In a robot's wheel motor this part carries everything that stands still. Heights run outward from the face where the leg's three posts meet it, with M2.5 screws on a 21 mm circle. A stator with a 12 mm bore sits from 6.0 to 12.5 mm. Two 4 x 8 x 3 mm bearings start at 2.2 and 10.2 mm; a spring between them pushes their outer rings apart, and the 5.6 mm head of the shaft passes inside. The rotor, 45 mm in bore, starts at 3.8 mm and runs 0.3 mm from the stator. On the leg's side a round board, 43.6 mm across, lies 2 mm below the face, held by two M2 screws on a 38.4 mm circle. Three phase wires pass 15 mm from the axis. The leg's dish is 44.2 mm wide. Torque peaks at 0.2 N m; 6,000 a year.

With a 0.3 mm air gap, stator seat and bearing seats must share one axis, so I turn both on one piece of aluminium 6061-T6. It also draws heat out of the coils. A 12 mm tube carries the stator outside and both bearings in a single 8.02 mm bore, with almost 2 mm of wall between. At the inner end a lip with a 6.8 mm hole stops the inboard bearing against the spring and lets the shaft's head through. A step 15 mm across sets the stator's height.

The flange is 44 mm across, to centre in the dish, and ends 0.4 mm short of the rotor. A pocket 34.6 mm wide and 2 mm deep makes room for the board's parts, and the board rests on its rim. At 0.2 N m each of the three screws sees 0.2 / 0.0105 / 3 = 6 N. The holes are milled afterwards, three of 8 mm among them to save weight.

The model, in CadQuery:

```python
"""Motor base. Z runs outward from the board's face on the leg's side; the face that meets the leg's posts is z = 3."""

from math import cos, radians, sin
import cadquery as cq

M2 = 2.0
M25 = 2.5
MOTOR_CIRCLE, MOTOR_SCREW_ANGLES = 21.0, (60, 180, 300)
MOTOR_BOARD_THICK = 1.0
MOTOR_BOARD_CIRCLE, MOTOR_BOARD_ANGLES = 38.4, (90, 240)
BASE_D, BASE_POCKET, BASE_FLOOR, BASE_FLANGE, BASE_STEP = 44.0, 34.6, 3.0, 6.4, 15.0
TUBE_D, TUBE_END, TUBE_WEB = 12.0, 16.0, 6.8
PHASE_HOLE, PHASE_AT, PHASE_ANGLE = 3.0, 15.0, 270
LIGHT_HOLE, LIGHT_CIRCLE = 8.0, 24.4  # lighten the base
WHEEL_BEARING = (4.0, 8.0, 3.0)
INNER_BEARING = 5.2
STACK_FROM = 9.0


def polar(radius, angle):
    return radius * cos(radians(angle)), radius * sin(radians(angle))


def base_profile():
    """From the pocket round the outside to the tube's end, and down the bore."""
    r, seat, web, tube, end = BASE_D / 2, WHEEL_BEARING[1] / 2 + 0.012, TUBE_WEB / 2, TUBE_D / 2 - 0.015, MOTOR_BOARD_THICK
    outside = [(BASE_POCKET / 2, BASE_FLOOR), (BASE_POCKET / 2, end), (r - 0.3, end), (r, end + 0.3), (r, BASE_FLANGE), (BASE_STEP / 2, BASE_FLANGE), (BASE_STEP / 2, STACK_FROM), (tube, STACK_FROM),
               (tube, TUBE_END - 0.4), (tube - 0.4, TUBE_END)]
    return outside, [(seat + 0.3, TUBE_END), (seat, TUBE_END - 0.3), (seat, INNER_BEARING), (web, INNER_BEARING), (web, BASE_FLOOR)]


outside, bore = base_profile()
base = (
    cq.Workplane("XZ")
    .polyline(outside + bore)
    .close()
    .revolve(360, (0, 0), (0, 1))
    .copyWorkplane(cq.Workplane("XY", origin=(0, 0, TUBE_END)))
    .pushPoints([polar(MOTOR_CIRCLE / 2, angle) for angle in MOTOR_SCREW_ANGLES])
    .hole(M25)
    .pushPoints([polar(MOTOR_BOARD_CIRCLE / 2, angle) for angle in MOTOR_BOARD_ANGLES])
    .hole(M2)
    .pushPoints([polar(PHASE_AT, PHASE_ANGLE)])
    .hole(PHASE_HOLE)
    .polarArray(LIGHT_CIRCLE / 2, 0, 360, 3)
    .hole(LIGHT_HOLE)
)

result = base
```
